A robot's head cover consists of two 3 mm thick halves, front and back, which close round a 141 mm opening at the bottom. Your part joins them there and fixes them to a 140 mm aluminium disc below, through four 4.5 mm holes on a 124 mm circle (front, rear, left and right), with M4 × 12 screws from underneath. Inside, the covers flare outward from the opening. The finished head is lowered over a standing tower: a 78 mm square plate with 7 mm corners, on four 12.7 mm posts on a 90 mm circle, with cables beside the plate. The back half has a notch at the rear of the opening to set the angle, 16.4 mm wide with 7.2 mm corners and reaching 77.7 mm from the opening's centre. Expect a 120 N push 110 mm above the disc. 100 a year.

The tower fixes the inside. The square plate measures 104.5 mm across its rounded corners and the posts reach 102.7, so a 108 mm bore passes both and leaves 15 mm beside each flat for cables.

Outside, a 140 mm ring fills the opening, and above it the collar widens to 160 mm along the covers' flare. That gives a bonding face on both halves and ties them across their seam. A 16 mm wide key at the rear sits in the notch and lines the screw holes up with the head's front.

The collar is 12 mm high, with 5 mm holes for M4 heat-set inserts. The push makes 13 N m, or roughly 110 N on one screw across the circle, which the inserts hold easily. The flare curves two ways, so the ring is printed in nylon powder and needs no tooling.

The part in CadQuery (millimetres):

```python
"""Head collar."""

import math
import cadquery as cq

PLATE = 4.76
INSERT_HOLE = (5, 12)  # for an M4 heat-set insert
BOND = 0.1
HEAD = ((1150, 20, 18), (1155, 69, 63), (1180, 119, 109), (1235, 138, 127), (1297, 135, 123), (1346, 123, 112), (1382, 97, 88), (1399, 64, 59), (1407, 20, 18))
FULLNESS = 0.072  # the plan's corners stand this much outside an ellipse
HEAD_WALL = 3
DECK_Z = 330
PILLAR_LENGTH = 350
DECK_TOP = DECK_Z + PLATE
MID_Z = DECK_TOP + PILLAR_LENGTH
MID_TOP = MID_Z + PLATE
TOP_Z = MID_TOP + PILLAR_LENGTH
TOP_TOP = TOP_Z + PLATE
NECK_LENGTH = 109
NECK_TOP = TOP_TOP + NECK_LENGTH
HEAD_FLOOR_D = 140
HEAD_BOLTS_D = 124
HEAD_FLOOR_TOP = NECK_TOP + PLATE
COLLAR_D, COLLAR_BORE, COLLAR_HEIGHT, COLLAR_KEY = 160, 108, 12, (16, 15, 7)


def oval(z, a, b, inset):
    points = []
    for k in range(17):
        t = math.radians(90 + 22.5 * k)
        full = 1 + FULLNESS * abs(math.sin(2 * t)) ** 2.2
        points.append(cq.Vector((a * full - inset) * math.cos(t), (b * full - inset) * math.sin(t), z))
    way = cq.Vector((inset - a) * math.pi / 8, 0, 0)
    edge = cq.Edge.makeSpline(points, tangents=[way, way], parameters=list(range(17)), scale=False)
    return cq.Wire.assembleEdges([edge])


def egg(depth=0.0, rows=HEAD):
    """The head as one solid, or what lies deeper than depth under its skin."""
    meridian, sections = cq.Edge.makeSpline([cq.Vector(a, b, z) for z, a, b in rows]), []
    for k in range(25):
        point, way = meridian.positionAt(k / 24), meridian.tangentAt(k / 24)
        slope = math.atan2((way.x + way.y) / 2, way.z)
        sections.append(oval(point.z + depth * math.sin(slope), point.x, point.y, depth * math.cos(slope)))
    return cq.Solid.makeLoft(sections)


def floor_plane():
    return cq.Workplane("XY", origin=(0, 0, HEAD_FLOOR_TOP))


def collar_key():
    width, length, corner = COLLAR_KEY
    return (
        floor_plane()
        .center(0, HEAD_FLOOR_D / 2)
        .rect(width, length)
        .extrude(COLLAR_HEIGHT)
        .edges("|Z")
        .fillet(corner)
    )


def make_head_collar():
    """Keyed and bonded between the halves; the aluminium disc (HEAD_FLOOR) is screwed to its inserts.
    The origin is on the ground below the head's centre, so the disc's top lies at z = 1158.04; the rear is +y."""
    return (
        floor_plane()
        .circle(COLLAR_D / 2)
        .extrude(COLLAR_HEIGHT)
        .intersect(cq.Workplane(obj=egg(HEAD_WALL + BOND, HEAD)))
        .union(floor_plane().circle(HEAD_FLOOR_D / 2).extrude(COLLAR_HEIGHT))
        .union(collar_key())
        .cut(floor_plane().circle(COLLAR_BORE / 2).extrude(COLLAR_HEIGHT))
        .cut(
            floor_plane()
            .polarArray(HEAD_BOLTS_D / 2, 0, 360, 4)
            .circle(INSERT_HOLE[0] / 2)
            .extrude(COLLAR_HEIGHT)
        )
    )


result = make_head_collar()
```
